Our cylinder reads the key with small pins, and this one serves the deepest of three notch depths. Each lock uses two on average, so 200,000 a year.

Radii are from the core's axis. The pin slides in a 2.0 mm chamber. With the right key in, it stands on a notch floor at 1.4 mm, 1.1 mm wide between flanks that rise at 30°. Its outer end must then lie between 4.21 and 4.43 mm, or the core won't turn. The other notches are at 1.85 and 2.3 mm.

With no key, the pin rests at 0.9 mm on the chamber's conical shoulder. A driver of 1.9 mm diameter presses on it with about 0.2 N. The key slides under it at every use, and dust and damp get in.

Length is the code, so length decides the process: the pin is turned and parted from free-cutting brass C360, to within 0.05 mm.

It is 2.95 mm long. On the 1.4 mm notch its outer end lies at 4.35 mm, inside the window. On the next notch it would stand at 4.80 mm and jam the core.

The diameter is 1.9 mm, 0.1 mm under the chamber. About 2.4 mm of straight side keeps it from cocking by more than roughly 2.4°.

The tip narrows to a 0.5 mm flat, which fits on the notch floor. Its cone has the same 30° slope as the flanks, so the key lifts the pin smoothly both going in and coming out. A 0.15 mm chamfer at the outer end helps it past the edge between core and shell.

The part in FreeCAD (millimetres):

```python
"""Long key pin. Its tip is at z = 0, not the core's axis, and z runs outward."""

from math import radians, tan

import FreeCAD as App
import Part
from FreeCAD import Vector

PIN_D = 1.9
PIN_TIP_D = 0.5
PIN_EDGE = 0.15
PIN_TOP = 4.35
DEEP = 1.4  # from the key's axis to the floor of a notch
RAMP = 30
SLOPE = tan(radians(RAMP))
PIN_CONE = (PIN_D - PIN_TIP_D) / 2 * SLOPE


def key_pin_outline(notch):
    r, length = PIN_D / 2, PIN_TOP - notch
    return [(0, 0), (PIN_TIP_D / 2, 0), (r, PIN_CONE), (r, length - PIN_EDGE), (r - PIN_EDGE, length), (0, length)]


outline = [Vector(x, 0, z) for x, z in key_pin_outline(DEEP)]
profile = Part.Face(Part.makePolygon(outline + outline[:1]))

result = profile.revolve(Vector(0, 0, 0), Vector(0, 0, 1), 360)
Part.show(result)
```
